Inside a service robot, four upright steel tubes form a mast. This part closes the mast's top and carries the crossbeam from which both arms hang.

Datum: the middle of the four tubes.

- Tubes: 25 mm in diameter, 2 mm wall, S235, at ±42 mm sideways and ±35 mm fore and aft. They end against this part's underside, permanently joined.
- Crossbeam: 40 mm wide, lies flat on top, its middle 68 mm behind the datum. Two M8 screws come down through it at ±40 mm and must find their thread here.
- A cable loom rises at the datum through a rubber grommet for a 50 mm hole.
- Load: the arms and a full tray tip the beam forwards with 46 N m.
- Indoors, dry, painted surroundings. One per robot, 100 a year.

The beam sits behind the tubes, so this is a plate that overhangs: its critical section lies just behind the rear tubes. There 120 x 8 mm of steel has a section modulus of 120 x 8² / 6 = 1,280 mm³, and 46 N m gives 36 MPa, far below S235's yield. The 8 mm also gives the M8 screws one diameter of thread, so no nuts have to be held inside the body.

S235 welds directly to the tubes, and a laser cuts the whole outline. The plate reaches 5.5 mm past the tubes in front and at the sides, which leaves a ledge for the weld; the 18 mm corners run concentric with the front tubes. At the back it ends flush with the beam, so the beam is supported over its full width. The 50 mm hole takes the grommet, and a 10 mm hole stands over each tube.

The model, in CadQuery:

```python
"""Mast head. The middle of the four tubes is at x = 0, y = -27; the front faces -y, and the underside is z = 0."""

import cadquery as cq

SHOULDER_Y = 41
MAST_Y = -27
UPRIGHTS = [(x, MAST_Y + y) for x in (-42, 42) for y in (-35, 35)]
MAST_HEAD_T = 8
LOOM_HOLE = 50
BEAM_SCREW_X = 40
BEAM_SCREWS = [(-BEAM_SCREW_X, SHOULDER_Y), (BEAM_SCREW_X, SHOULDER_Y)]


def circles(points, d):
    """Cutters for round holes through the plate."""
    return cq.Workplane("XY").pushPoints(points).circle(d / 2).extrude(MAST_HEAD_T)


result = (
    cq.Workplane("XY")
    .center(0, -9.5)
    .rect(120, 141)
    .extrude(MAST_HEAD_T)
    .edges("|Z")
    .fillet(18)
    .cut(circles(UPRIGHTS, 10))
    .cut(circles([(0, MAST_Y)], LOOM_HOLE))
    .cut(circles(BEAM_SCREWS, 8))
)
```
